Please design the cover that closes a servo's gearbox and holds the upper end of its output shaft. Plan 40 x 20 mm; z = 0 is the seam with the case below, x = 0 the middle.

The shaft stands at x = 12. Its bearing, 7 x 14 x 3.5 mm, lies from z = 2.5 to 6 and takes 700 N at worst. A 7 x 1 mm O-ring runs on the 6.99 mm shaft between 6 and 7.6; above 8 the shaft is 5.9 mm. The cover must stay below z = 9 to clear the horn.

Two gear pins are held here: 2.5 mm at x = 3, up to 5.7, and 2 mm at x = -5.4, up to 4.9. A 6.8 mm pinion turns round the first, up to 2.4, and a 13.1 mm gear on the shaft reaches 2.2. Dowels of 2 mm at (7.35, 7.1) and (-15.6, -3.5) reach 3. Four M2 screws come from below at (±18, ±8), up to 3.3. A 0.8 mm O-ring in a groove of the case seals against the cover's flat seam face; its centre line runs along x = ±19.5 and y = ±9 and cuts the corners 2 mm inside the screws' axes.

Users want quarter-turn marks round the shaft. IPX7, -40 to +85 C, 1,500 a year.

Everything that sets a gear centre opens downward, so one set-up on the mill cuts the bearing, pin and dowel seats together. The piece is 6061-T6, anodised.

The bearing seat is 14.02 mm for retaining compound and leaves a 1 mm wall at the end of the case. Above it an 11.5 mm relief keeps the turning inner ring off the cover. The O-ring has a closed groove, 8.75 mm across and 1.2 mm wide, which squeezes it by 12 %. A lip with a 6.2 mm hole covers it.

The raised panel, 1.1 mm high, does a job: the drill point for the centre pin ends 0.56 mm above the main top face, and the panel leaves 0.54 mm over it. The pins are pressed in 3.2 and 4.9 mm deep. Two shallow V-cuts across the 12 mm collar give the four index marks.

The model, in build123d:

```python
"""Top cover. z counts from the servo's bottom face, so the seam, z = 0 in the brief, lies at z = 32.5 here."""

import math
from build123d import *

CASE_L, CASE_W, CASE_R, EDGE = 40, 20, 2, 0.3
UPPER_SEAM = 32.5
SHOULDER_Z = 39
SCREW_X = 18
SCREW_Y = 8
CASE_TAP_DEPTH, CASE_DRILL_DEPTH = 4, 4.8
CORNERS = [(i * SCREW_X, j * SCREW_Y) for i, j in ((1, 1), (-1, 1), (-1, -1), (1, -1))]
OUTPUT_X = 12
PANEL_Z, WEDGE_Z, COLLAR_Z = 40.1, 40.5, 41.1
PANEL_SIDE = [(-17.3, 8.1), (-6, 8.8), (18.5, 5.3)]
PANEL_CHAMFER_END = 17.2
NOTCH_X, NOTCH_FLOOR_W, NOTCH_MOUTH_W, NOTCH_R = -14.8, 3.6, 7.4, 1.5
WEDGE_ROOT, WEDGE_TIP_W, WEDGE_FILLET = (16, 3.6), 13.4, 0.8
COLLAR_D, TRIM_CHAMFER, MARK_W, MARK_ANGLE, SHAFT_HOLE = 12, 0.25, 0.5, 120, 6.2
DOWELS = [(7.35, 7.1), (-15.6, -3.5)]
MOUTH = 0.1
STAGE_4 = (0.3, 13, 43, 0.5)
STAGE_5 = (0.5, 11, 25, 0.4)


def centre_distance(stage):
    module, pinion, wheel, _ = stage
    return module * (pinion + wheel) / 2


CENTRE_X = OUTPUT_X - centre_distance(STAGE_5)
REAR_X = CENTRE_X - centre_distance(STAGE_4)
CENTRE_PIN, REAR_PIN, DOWEL = (2.5, 20, 2.2), (2, 16, 1.8), (2, 6, 1.8)
CENTRE_PIN_TOP, REAR_PIN_TOP, DOWEL_TOP = 38.2, 37.4, 35.5
PIN_END_ROOM = 0.2
REAMER_SHORT = 0.5
PINS = [(CENTRE_X, 0, CENTRE_PIN, CENTRE_PIN_TOP), (REAR_X, 0, REAR_PIN, REAR_PIN_TOP), *[(x, y, DOWEL, DOWEL_TOP) for x, y in DOWELS]]
CEILING_Z = 35
PINION_ROOM_R = 3.7
COVER_POCKET = (-10.8, 5.6, 13.6, 38)  # centre x, length, width, ceiling
UPPER_BEARING = (7, 14, 3.5)
UPPER_BEARING_Z = CEILING_Z
UPPER_SEAT_D = UPPER_BEARING[1] + 0.02
RING_RELIEF_D, RING_RELIEF_Z = 11.5, 38.65  # clears the upper bearing's inner ring
SHAFT_GLAND_D = 8.75
SHAFT_GLAND_Z = 39
SHAFT_GLAND_W = 1.2
THROAT_D = 7.15
LIP_Z = 40.75
LOW = (Align.CENTER, Align.CENTER, Align.MIN)


def level(z):
    return Plane.XY.offset(z)


def case_outline(inset=0):
    with BuildSketch() as outline:
        RectangleRounded(CASE_L - 2 * inset, CASE_W - 2 * inset, CASE_R - inset)
    return outline.face()


def panel_outline():
    heel, crown, toe = PANEL_SIDE
    with BuildSketch() as panel:
        with BuildLine():
            for side in (1, -1):
                ThreePointArc(*[(x, side * y) for x, y in PANEL_SIDE])
            notch = [heel, (heel[0], NOTCH_MOUTH_W / 2), (NOTCH_X, NOTCH_FLOOR_W / 2)]
            Polyline(*notch, *[(x, -y) for x, y in notch[::-1]])
            Line(toe, (toe[0], -toe[1]))
        make_face()
        fillet([v for v in panel.vertices() if abs(v.X - NOTCH_X) < 1e-6], NOTCH_R)
    return panel.face()


def wedge_outline():
    """The collar's foot, flaring out to the output end."""
    x, y = WEDGE_ROOT
    with BuildSketch() as wedge:
        Polygon((x, -y), (CASE_L / 2, -WEDGE_TIP_W / 2), (CASE_L / 2, WEDGE_TIP_W / 2), (x, y), align=None)
        with Locations((OUTPUT_X, 0)):
            Circle(COLLAR_D / 2)
        fillet([v for v in wedge.vertices() if x < v.X < OUTPUT_X + COLLAR_D / 2 and abs(v.Y) > y], WEDGE_FILLET)
    return wedge.face()


def half_section(points):
    """Half the section of a turned piece, as (radius, z)."""
    return Plane.XZ * Face(Wire.make_polygon(points))


def drilled(d, depth):
    """A blind hole down from z = 0, with the drill's point."""
    point = d / 2 / math.tan(math.radians(59))
    return Solid.revolve(half_section([(0, 0), (d / 2, 0), (d / 2, -depth), (0, -depth - point)]), 360, Axis.Z)


def tapped(d, pitch, tap_depth, drill_depth):
    return drilled(d - pitch, drill_depth).fuse(Solid.make_cylinder(d / 2, tap_depth, Plane.XY.offset(-tap_depth)))


def countersunk(d, mouth_d):
    """A 90 degree mouth down from z = 0."""
    return Solid.make_cone(d / 2, mouth_d / 2, (mouth_d - d) / 2, level((d - mouth_d) / 2))


def reamed(d, drill_d, depth):
    """A pin's blind seat down from z = 0, with its mouth."""
    return drilled(drill_d, depth + REAMER_SHORT).fuse(Solid.make_cylinder(d / 2, depth, level(-depth)), countersunk(d, d + 2 * MOUTH))


def cover_seats():
    """The pins' seats in the top cover, as (x, y, mouth, diameter, drill, depth)."""
    mouths = (CEILING_Z, UPPER_SEAM, UPPER_SEAM, UPPER_SEAM)
    return [(x, y, z, d, drill_d, top + PIN_END_ROOM - z) for (x, y, (d, _, drill_d), top), z in zip(PINS, mouths)]


def upward(x, y, z):
    """The place of a hole or screw that points up from z."""
    return Location((x, y, z), (180, 0, 0))


def edges_at(builder, z):
    return builder.edges().filter_by(Plane.XY).filter_by_position(Axis.Z, z - 1e-4, z + 1e-4)


bearing_top = UPPER_BEARING_Z + UPPER_BEARING[2]
with BuildPart() as cover:
    extrude(level(UPPER_SEAM) * case_outline(), SHOULDER_Z - UPPER_SEAM, (0, 0, 1))
    chamfer(edges_at(cover, SHOULDER_Z), EDGE)
    extrude(level(SHOULDER_Z) * panel_outline(), PANEL_Z - SHOULDER_Z, (0, 0, 1))
    chamfer(edges_at(cover, PANEL_Z), TRIM_CHAMFER)
    with BuildSketch(level(SHOULDER_Z)):
        add(panel_outline())
        with Locations((PANEL_CHAMFER_END, 0)):
            Rectangle(CASE_L, CASE_W, align=(Align.MIN, Align.CENTER), mode=Mode.INTERSECT)
    extrude(amount=PANEL_Z - SHOULDER_Z)
    extrude(level(SHOULDER_Z) * wedge_outline(), WEDGE_Z - SHOULDER_Z, (0, 0, 1))
    with Locations((OUTPUT_X, 0, WEDGE_Z)):
        Cylinder(COLLAR_D / 2, COLLAR_Z - WEDGE_Z, align=LOW)
    chamfer(edges_at(cover, COLLAR_Z), TRIM_CHAMFER)
    # The bevel carries the edge chamfer on up the wedge
    foot, rise = SHOULDER_Z - EDGE, WEDGE_Z - SHOULDER_Z + EDGE
    with BuildSketch(Plane.XZ):
        Polygon((CASE_L / 2, foot), (CASE_L / 2, WEDGE_Z), (CASE_L / 2 - rise, WEDGE_Z), align=None)
    extrude(amount=CASE_W / 2 - CASE_R, both=True, mode=Mode.SUBTRACT)
    # Index marks
    deep = MARK_W / 2 / math.tan(math.radians(MARK_ANGLE / 2))
    for across, along in (((1, 0, 0), (0, -1, 0)), ((0, 1, 0), (1, 0, 0))):
        with BuildSketch(Plane((OUTPUT_X, 0, COLLAR_Z), across, along)):
            Polygon((0, -deep), (MARK_W, deep), (-MARK_W, deep), align=None)
        extrude(amount=COLLAR_D / 2, both=True, mode=Mode.SUBTRACT)
    # Pocket, the last pinion's room, the bearing's seat and the shaft ring's groove
    x, length, width, ceiling = COVER_POCKET
    with BuildSketch(level(UPPER_SEAM)):
        with Locations((x, 0)):
            SlotOverall(width, length, rotation=90)
    extrude(amount=ceiling - UPPER_SEAM, mode=Mode.SUBTRACT)
    with Locations((CENTRE_X, 0, UPPER_SEAM)):
        Cylinder(PINION_ROOM_R, CEILING_Z - UPPER_SEAM, align=LOW, mode=Mode.SUBTRACT)
    with Locations((OUTPUT_X, 0, UPPER_SEAM)):
        for d, top in ((UPPER_SEAT_D, bearing_top), (RING_RELIEF_D, RING_RELIEF_Z), (THROAT_D, LIP_Z), (SHAFT_HOLE, COLLAR_Z)):
            Cylinder(d / 2, top - UPPER_SEAM, align=LOW, mode=Mode.SUBTRACT)
    with Locations((OUTPUT_X, 0, SHAFT_GLAND_Z)):
        Cylinder(SHAFT_GLAND_D / 2, SHAFT_GLAND_W, align=LOW, mode=Mode.SUBTRACT)
    for z, d in ((UPPER_SEAM, UPPER_SEAT_D), (RING_RELIEF_Z, THROAT_D)):
        with Locations(upward(OUTPUT_X, 0, z)):
            add(countersunk(d, d + 2 * MOUTH), mode=Mode.SUBTRACT)
    # Seats of the two gear pins and the two dowels, and the case screws' threads
    for x, y, z, d, drill_d, depth in cover_seats():
        with Locations(upward(x, y, z)):
            add(reamed(d, drill_d, depth), mode=Mode.SUBTRACT)
    with Locations(*[upward(x, y, UPPER_SEAM) for x, y in CORNERS]):
        add(tapped(2, 0.4, CASE_TAP_DEPTH, CASE_DRILL_DEPTH), mode=Mode.SUBTRACT)

result = cover.part
```
